Twelve infrared lamps, 66 mm apart, are held at each end by spring clips, and the clips of one end need a common carrier; 400 carriers a year. It hangs against the underside of a reflector on three M4 spacers, at its middle and 330 mm to each side, and the lamps' axes lie 20 mm below its upper face, with caps 16 mm in diameter; each clip is fastened from below by an M4 screw, and above every clip the reflector has an 11 mm hole. Pulling a lamp out loads one clip with 30 N, and in use the carrier and the stainless hood that holds the spacers warm up by about 140 K.

The carrier is a sawn aluminium angle, 20 × 10 × 2 mm and 770 mm long, in 6063-T6. The flat side takes the clips, and the upright side gives the stiffness.

The worst pull comes at the lamp midway between two spacers: 30 × 330 / 4 = 2.5 N m. At its nut hole the angle has 49 mm³ and sees 51 MPa. A flat strip of 20 × 2 mm would have 9.7 mm³ and see 255 MPa, more than this alloy bears. The 10 mm leg points down and ends 2 mm above the lamp caps.

Twelve 5.4 mm holes take press-in M4 nuts, whose bodies stand in the reflector's holes. The three spacer holes are 5.2 mm, because aluminium outgrows the hood by 330 × 0.0000125 × 140 = 0.6 mm.

CAD program (CadQuery, mm):

```python
"""Lamp rail, drawn upside down: z = 0 is the upper face, which lies against the reflector, and +Z points down to the lamps."""

import cadquery as cq


def row(count, pitch, middle=0):
    """Evenly spaced places about a middle."""
    return [middle + (k - (count - 1) / 2) * pitch for k in range(count)]


LAMP_PITCH = 66
LAMPS = row(12, LAMP_PITCH)
LAMP_RAIL_L, LAMP_RAIL_W, LAMP_RAIL_H, LAMP_RAIL_T = 770, 20, 10, 2
SPACER_XS = row(3, 330)
GROWTH_HOLE = 5.2  # for M4 screws in aluminium that grows 0.6 against the hood
CLINCH = {3: (4.2, 6.3, 1.5), 4: (5.4, 7.9, 2), 6: (8.7, 11, 4)}  # hole, body, height

half, t = LAMP_RAIL_W / 2, LAMP_RAIL_T
rail = (
    cq.Workplane("YZ")
    .polyline([(-half, 0), (half, 0), (half, t), (t - half, t), (t - half, LAMP_RAIL_H), (-half, LAMP_RAIL_H)])
    .close()
    .extrude(LAMP_RAIL_L / 2, both=True)
    .copyWorkplane(cq.Workplane("XY"))
    .pushPoints([(x, 0) for x in SPACER_XS])
    .circle(GROWTH_HOLE / 2)
    .cutBlind(t)
    .copyWorkplane(cq.Workplane("XY"))
    .pushPoints([(x, 0) for x in LAMPS])
    .circle(CLINCH[4][0] / 2)
    .cutBlind(t)
)

result = rail
```
